Two M12 bolts, 120 mm apart, clamp a stack through an aluminium heat sink, and this piece passes their force into the sink's flat back. From below, each bolt's spring pack pushes with 10.5 kN through a steel flange of 26 mm, chamfered to 25.2 mm where it touches, with a loose ring of 29 mm round it that must also find a flat face. The sink has a 19 mm hole at each bolt; inside it an insulating tube, 18 mm outside and 16 mm inside, has to stand on this piece. A 3 mm spring pin, midway between the bolts, stands 3.5 mm out of the sink and must hold the piece while the clamp is open. The lane between the fins is 38 mm wide and 180 mm long, and reaches about 100 °C. Yearly need: 2,000.

The piece is a bridge over two holes and a hard face for the springs. Flat bar 30 x 5 in C45 does both: it is sawn to 150 mm, drilled, hardened and zinc plated, with no milling of its faces.

The 30 mm width covers the 29 mm ring and leaves 4 mm to the fins on each side. The ends run 15 mm past the bolt centres, just more than the ring's radius.

The bolt holes are 13 mm, which gives the M12 bolts 1 mm of play and leaves a ledge for the tube to stand on. Even without any spread in the plate, the flange's force would meet the aluminium on the ring between 19 and 25.2 mm: 10,500 / 215 mm² = 49 MPa. The centre hole is 3 mm, so the sprung pin grips it.

The part in build123d (millimetres):

```python
"""Backing plate."""

from build123d import *

PIN_D = 3
BOLT_PITCH = 120
BOLT_HOLE = 13
BAR_W = 30
PLATE_T = 5
PLATE_L = 150

with BuildPart() as plate:
    with BuildSketch():
        Rectangle(BAR_W, PLATE_L)
        Circle(PIN_D / 2, mode=Mode.SUBTRACT)
        with GridLocations(0, BOLT_PITCH, 1, 2):
            Circle(BOLT_HOLE / 2, mode=Mode.SUBTRACT)
    extrude(amount=PLATE_T)

result = plate.part
```
